The raised frame round the touch screen on top of a robot.
- Datum: the lid's flat top, above the robot's centre; x across, y to the rear, z up.
- The lid's flat is about 386 × 420 mm, with round corners. The frame is bonded to it and may stand up to 12 mm high.
- Display: glass 176 × 112 mm and 2.5 thick, centred at (0, -35), to lie flush with the frame's top. Its module behind the glass is 190 × 126 × 5.5 mm and is glued to the frame from below.
- Four M4 screws hold the lid at (±140, -135) and (±140, 60). They must stay reachable with the frame in place, under bought plugs for 10 mm holes; the plugs' heads are 13 × 1.5 mm and should end up flush.
- Guests tap it, lean a hand on it (100 N) and set cups down. Daily disinfectant.
- 2,000 a year.

Glass and module are 8 mm thick together, so a frame 9 mm high leaves 1 mm over the lid. I make it 316 × 300 mm: that takes in all four lid screws, and their plugs become part of the frame.

It is a shallow tray turned upside down, moulded in PC-ABS, which takes hands and knocks better than plain ABS. The wall is 2.5 mm, equal to the glass, so the display glued behind it comes out flush. The window has 0.3 mm of play on each side. Sides that taper by 8° leave the mould easily, and a 4 mm radius round the top gives cloth and hands no edge to catch.

Each plug has a 10 mm hole and a recess 1.5 mm deep for its head; a hex key reaches the screw through the hole. The sprue stands in one of these seats and is drilled out with its hole, so the top shows no gate mark.

To bear a leaning hand, the top stands on ribs. Without them it spans 59 to 84 mm between module and rim, and 100 N on the glass presses it down by about 1 mm if the rim is held rigid, and by about 4 mm if the rim can turn on its glue; the module, with 1 mm below it, strikes the lid. So four ribs, 1.3 mm thick and 6.5 mm high, run from rim to rim and stand on the lid. Where they cross they form a ring round the module, 194 × 130 mm inside, and they pass the plugs' centres at 29 mm or more.

Even if all 100 N hangs on one long side of the module, which is 0.53 N/mm at 6 mm inside the rib, the top dips there by only 0.53 × 6² × (81 + 6) / (3 × 3000) = 0.2 mm. Here 81 mm is the span from rib to rim, and 3000 N·mm the bending stiffness of the top per millimetre of width. The ribs are glued to the lid as the rim is, so that lid and frame bend together and the module stays clear.

CAD program (CadQuery, mm):

```python
"""Screen bezel. Heights count from the floor: the lid's flat top, the datum, lies at z = 891."""

import cadquery as cq

SIDES = (-1, 1)
THIN_WALL = 2.5  # small mouldings
HEIGHT = 900
LID_TOP = 891
ISLAND, ISLAND_Y, ISLAND_CORNER = (316, 300), -35, 60
SCREEN, SCREEN_Y = (176, 112), -35
LID_POSTS = [(s * 140, y) for y in (-135, 60) for s in SIDES]
PLUG_HOLE, PLUG_HEAD = 10, (13, 1.5)  # flush plugs over the lid's screws
RIB, MODULE_ROOM = 1.3, (194, 130)  # ribs that stand on the lid, and the room between them for the display's module


def lid_form(wall):
    """The screen bezel, filled, and shrunk by wall."""
    outline = (
        cq.Sketch()
        .rect(ISLAND[0] - 2 * wall, ISLAND[1] - 2 * wall)
        .vertices()
        .fillet(ISLAND_CORNER - wall)
    )
    return (
        cq.Workplane("XY", origin=(0, ISLAND_Y, LID_TOP - wall))
        .placeSketch(outline)
        .extrude(HEIGHT - LID_TOP, taper=8)
        .faces(">Z")
        .edges()
        .fillet(4 - wall)
    )


def plug_bores(points, diameter, depth):
    """Round cutters that go down from the bezel's top."""
    return (
        cq.Workplane("XY", origin=(0, 0, HEIGHT))
        .pushPoints(points)
        .circle(diameter / 2)
        .extrude(-depth)
    )


def bezel_blank():
    """The screen bezel as moulded: the sprue stands in the last plug's seat."""
    bezel = lid_form(0).cut(lid_form(THIN_WALL))
    for length, apart, turn in ((ISLAND[0] - 4, MODULE_ROOM[1], 0), (ISLAND[1] - 4, MODULE_ROOM[0], 90)):  # the ribs end inside the rim's wall
        ribs = (
            cq.Workplane("XY", origin=(0, SCREEN_Y, HEIGHT - THIN_WALL))
            .transformed(rotate=(0, 0, turn))
            .rarray(1, apart + RIB, 1, 2)
            .rect(length, RIB)
            .extrude(LID_TOP + THIN_WALL - HEIGHT, taper=1)
        )
        bezel = bezel.union(ribs)
    window = (
        cq.Workplane("XY", origin=(0, SCREEN_Y, HEIGHT))
        .rect(SCREEN[0] + 0.6, SCREEN[1] + 0.6)
        .extrude(-THIN_WALL)
        .edges("|Z")
        .fillet(3)
    )
    return (
        bezel.cut(window)
        .cut(plug_bores(LID_POSTS, PLUG_HEAD[0] + 0.6, PLUG_HEAD[1]))
        .cut(plug_bores(LID_POSTS[:-1], PLUG_HOLE, THIN_WALL))
    )


result = bezel_blank().cut(plug_bores(LID_POSTS[-1:], PLUG_HOLE, THIN_WALL))
```
